This piece holds down the seat of a gas regulator, lets the gas out above it, and stops the diaphragm after 0.3 mm of downward travel, with up to 640 N of spring force behind it. Over the body's run axis, the bowl is threaded M16 x 1 from 16 to 25.5 mm and opens there into a 33 mm chamber, and the diaphragm's flat underside lies at 29.5 mm; the steel seat holder has a 14.9 mm flange up to 16.5 mm and a 10.9 mm neck up to 23.5 mm, in whose top sits a plastic seat, 8.95 mm across with a 4.2 mm bore, that stands 0.08 mm proud and must be pressed flush but no further. A 2 mm poppet pin passes through to the diaphragm, the flow is 200 standard l/min through a 3.3 mm² opening, the gas may be oxygen, temperatures run from -40 to 70 °C, and 3,000 are built yearly.

A screwed cap does all three jobs. It is turned from 316, passivated and degreased for oxygen.

An 11 mm cup, 6.5 mm deep, goes over the holder's neck. Its roof presses the seat down by 0.08 mm and then lands on the holder's steel rim, so extra torque cannot crush the plastic. The cup's mouth stays 0.5 mm above the holder's flange, otherwise it could land there first and leave the seat loose.

The nozzle is 12.2 mm tall and ends at 29.2 mm, which is the diaphragm's 0.3 mm stop. When the diaphragm rests on it, the 4.5 mm bore is covered. A slot 3 mm wide and 2 mm deep across the top then lets gas out on both sides, through 2 x 3 x 2 = 12 mm², well over the 3.3 mm² at the seat.

A 14 mm hexagon takes up the 3.7 mm that stand in the chamber, where a socket can reach it. The thread fills the 7.8 mm below it.

The model, in CadQuery:

```python
"""Nozzle. Clamps seat and holder. Its top stops the diaphragm, and the slot lets the gas out under it.

z = 0 is the cup's mouth, 17 mm over the body's run axis.
"""

import math

import cadquery as cq

BOWL_TOP = 30.5
PLUG_THREAD = 16
DIAPHRAGM_Z = BOWL_TOP - 1
CHAMBER_Z = 25.5
PLUG_NOSE = 14.6
LIFT = 0.3
HOLDER_Z = 13.5
HOLDER_H = 10
CUP_D = 11
NOZZLE_Z = HOLDER_Z + 3.5
NOZZLE_H, CUP_H = DIAPHRAGM_Z - LIFT - NOZZLE_Z, HOLDER_Z + HOLDER_H - NOZZLE_Z
NOZZLE_AF, NOZZLE_HEX_H, NOZZLE_BORE, SLOT_W, SLOT_H = 14, DIAPHRAGM_Z - LIFT - CHAMBER_Z, 4.5, 3, 2
NOZZLE = [(PLUG_NOSE, 0), (PLUG_THREAD, 0.7), (PLUG_THREAD, NOZZLE_H - 0.7), (PLUG_NOSE, NOZZLE_H)]


def rod(d, z0, z1):
    """A cylinder about Z, from z0 up to z1."""
    return cq.Workplane("XY", origin=(0, 0, z0)).circle(d / 2).extrude(z1 - z0)


def half(section):
    """The half face between a section and the Z axis."""
    points = [(0, section[0][1]), *section, (0, section[-1][1])]
    return cq.Workplane("XZ").polyline([(d / 2, z) for d, z in points]).close()


def waste_round(sides, af, z):
    """What is milled off a plug above z to leave its flats."""
    return (
        cq.Workplane("XY", origin=(0, 0, z))
        .circle(PLUG_THREAD)
        .polygon(sides, af / math.cos(math.pi / sides))
        .extrude(PLUG_THREAD)
    )


slot = cq.Workplane("XY", origin=(0, 0, NOZZLE_H - SLOT_H)).box(
    SLOT_W, 2 * PLUG_THREAD, SLOT_H, centered=(True, True, False)
)

nozzle = (
    half(NOZZLE)
    .revolve(360, (0, 0, 0), (0, 1, 0))
    .cut(waste_round(6, NOZZLE_AF, NOZZLE_H - NOZZLE_HEX_H))
    .cut(rod(CUP_D, 0, CUP_H))
    .cut(rod(NOZZLE_BORE, 0, NOZZLE_H))
    .cut(slot)
)

result = nozzle
```
